The tray that a drone's cells lie in. Together with a lid it makes a cartridge that slides into the aircraft and is charged outside it. Datum: middle height, y rearward, mm.

- Cells: 25.5 x 45.5 x 14.2, front at y -23.1 against foam that can yield.
- Charging port on the cells: Micro-USB, 7.5 x 2.5, centre y -21.35, standing 0.8 out of their underside.
- Lid: bosses 3.6 across end at z -1.6, at (±9.9, -27.6) and (±4.1, 26.9), with pilots for 1.7 screws.
- Plug: nose 8.4 x 3.6 through the front wall, body 10.2 x 5.2 behind.
- Latch piece: from y 22.45 back; bosses at (±3.3, 31.9) end at z -6.1.
- Bay: 28.4 wide; its floor is 8.8 below the datum, so nothing may stand out below.
- Knocks must not load the port. 60,000 a year.

Nothing may protrude, so the screw heads sink into wells from below. The four wells under the lid's bosses are 5.3 mm across outside and end in 3.8 mm sockets for them, with 1.2 mm of plastic between head and boss. The sockets locate the halves before any screw is driven.

The floor is 1 mm thick with its inner face at z -7.8. The port stands 0.8 mm into it and stays 0.2 mm back from the outside. Its slot is 8.1 mm wide and leaves 1.5 mm ahead of the port but 0.3 mm behind. The foam on the bulkhead is 2 mm thick and squeezed to 1.4 mm, so the cells can move up to 1.4 mm before the bulkhead stops them. A gap of 0.8 mm would leave that to the foam. Cells of 28 g that drop 1 m bring 0.27 J, and to stop them within 0.8 mm the foam would have to push back with 340 N on average, which soft foam of this size can't. The port would then meet the slot's edge in such a knock. With 1.5 mm the slot's front edge is at y -24.1, and the bulkhead stops the cells while the port still has 0.1 mm to go, even if the foam is squeezed to nothing.

The bulkhead closes off the plug's room and is notched for its leads. Side walls stop at y 22.35 so that the latch piece can spring.

All of it draws straight down, in ABS, without a slide.

The model, in CadQuery:

```python
"""Battery lower half."""

import math
import cadquery as cq

WALL = 1.0
DRAFT = 0.6
CLEAR_D = 1.9
BOSS_D, WELL_D, WELL_BOSS_D = 3.6, 3.5, 5.3
PLAY = 0.2  # of a moulded spigot or slot
SEAT = 1.2  # plastic under a screw's head
CASE_W = 28
CASE_H = 17.6
CASE_FRONT = -32
CASE_REAR = 36.2
CASE_LEAD = 1.3
PACK_BOARD = 3.5
USB = (7.5, 2.5)
CELL_PAD, CELL_PAD_SQUEEZE, BULKHEAD_Y = (24, 4.5, 2), 0.6, -24.5
CASE_SCREWS = [(-9.9, -27.6), (9.9, -27.6), (-4.1, 26.9), (4.1, 26.9)]
TOP_SCREWS = [(-3.3, 31.9), (3.3, 31.9)]
BAR_Y = 22.45
XT30_NOSE = (8.4, 3.6, 5.4)


def tan(degrees):
    return math.tan(math.radians(degrees))


def oblong(u0, u1, v0, v1, radius=0, corners=None):
    """A rectangle between two corners, with the selected corners rounded."""
    sketch = cq.Sketch().rect(abs(u1 - u0), abs(v1 - v0))
    if radius:
        sketch = sketch.vertices(corners).fillet(radius)
    return sketch.moved(cq.Location(cq.Vector((u0 + u1) / 2, (v0 + v1) / 2, 0)))


def prism(sketch, h0, h1, draft=0.0):
    """A sketch extruded from h0 to h1; with draft it narrows toward h1."""
    solid = cq.Workplane("XY").placeSketch(sketch).extrude(abs(h1 - h0), taper=draft)
    if h1 < h0:
        solid = solid.mirror("XY")
    return solid.translate((0, 0, h0))


def pin(d, h0, h1, at):
    """A round post, d across."""
    return cq.Workplane("XY", origin=(*at, h0)).circle(d / 2).extrude(h1 - h0)


def well(seat, mouth, at):
    """The room for a screw's head, from its seat down to mouth, and the clearance hole beyond the seat."""
    r, past = WELL_D / 2, seat + SEAT + 0.1
    points = [(0, mouth), (r + (seat - mouth) * tan(DRAFT), mouth), (r, seat), (CLEAR_D / 2, seat), (CLEAR_D / 2, past), (0, past)]
    return cq.Workplane("XZ").polyline(points).close().revolve(360, (0, 0, 0), (0, 1, 0)).translate((*at, 0))


CASE_JOINT = -1.6
TOP_PAD = 2.7
PACK_FRONT = BULKHEAD_Y + CELL_PAD[2] - CELL_PAD_SQUEEZE
USB_Y = PACK_FRONT + PACK_BOARD / 2


def case_nose(inset=0.0):
    """What lies behind the chamfer that leads the case into the door."""
    y, z = CASE_FRONT + CASE_LEAD + inset * math.sqrt(2), CASE_H / 2
    points = [(y - z - 1, 1), (y + 1, -z - 1), (CASE_REAR + 1, -z - 1), (CASE_REAR + 1, 1)]
    return cq.Workplane("YZ").polyline(points).close().extrude(CASE_W, both=True)


def case_half():
    """A tray, open behind the pack, where the latch piece closes it."""
    x, z = CASE_W / 2, -CASE_H / 2
    half = prism(oblong(-x, x, CASE_FRONT, CASE_REAR - 1.2, 1.5, "<Y"), 0, z, DRAFT).intersect(case_nose())
    for room in (oblong(WALL - x, x - WALL, CASE_FRONT + WALL, BAR_Y + 1, 0.5), oblong(-x - 1, x + 1, BAR_Y - 0.1, CASE_REAR)):
        half = half.cut(prism(room, 0, z + WALL, DRAFT).intersect(case_nose(WALL)))
    # The plug's nose passes the front wall; a bulkhead, notched for the leads, backs the plug and takes the pack's whole end
    nose_w, nose_h = XT30_NOSE[0] + PLAY, XT30_NOSE[1] + PLAY
    half = (
        half.cut(prism(oblong(-nose_w / 2, nose_w / 2, CASE_FRONT - 1, CASE_FRONT + 1.5), 0, -nose_h / 2))
        .union(prism(oblong(0.5 - x, x - 0.5, BULKHEAD_Y - WALL, BULKHEAD_Y), 0, z + 0.5, -DRAFT))
        .cut(prism(oblong(-3.6, 3.6, BULKHEAD_Y - 2, BULKHEAD_Y + 1), 0, -1.1))
    )
    for at, boss in zip(TOP_SCREWS, CASE_SCREWS[2:]):
        dx, dy = boss[0] - at[0], boss[1] - at[1]
        web = (
            cq.Workplane("XY", origin=((at[0] + boss[0]) / 2, (at[1] + boss[1]) / 2, z + 0.5))
            .slot2D(math.hypot(dx, dy) + 3, 3, math.degrees(math.atan2(dy, dx)))
            .extrude(TOP_PAD - 0.5)
        )
        half = (
            half.union(pin(WELL_BOSS_D, z + 0.5, z + TOP_PAD, at))
            .union(web)
            .cut(well(z + TOP_PAD - WALL, z - 1, at))
        )
    return half


half = case_half()
for x, y in CASE_SCREWS:
    top, bottom = CASE_JOINT + 0.6, 0.5 - CASE_H / 2
    length = top - bottom
    post = cq.Solid.makeCone(
        WELL_BOSS_D / 2, WELL_BOSS_D / 2 + length * tan(DRAFT), length, cq.Vector(x, y, top), cq.Vector(0, 0, -1)
    )
    half = half.union(cq.Workplane(obj=post))
    if y < 0:
        half = half.union(
            prism(oblong(x, math.copysign(CASE_W / 2 - 0.5, x), y - 1.7, BULKHEAD_Y - 0.5), bottom, CASE_JOINT, DRAFT)
        )
    half = half.cut(pin(BOSS_D + PLAY, CASE_JOINT, 0, (x, y))).cut(well(CASE_JOINT - SEAT, -CASE_H, (x, y)))

# The charging port's slot; it leaves 1.5 ahead of the port, so that in a knock the bulkhead stops the cells first
half = half.cut(
    prism(oblong(-USB[0] / 2 - 0.3, USB[0] / 2 + 0.3, USB_Y - USB[1] / 2 - 1.5, USB_Y + USB[1] / 2 + 0.3, 0.5), -CASE_H, 0)
)

result = half
```
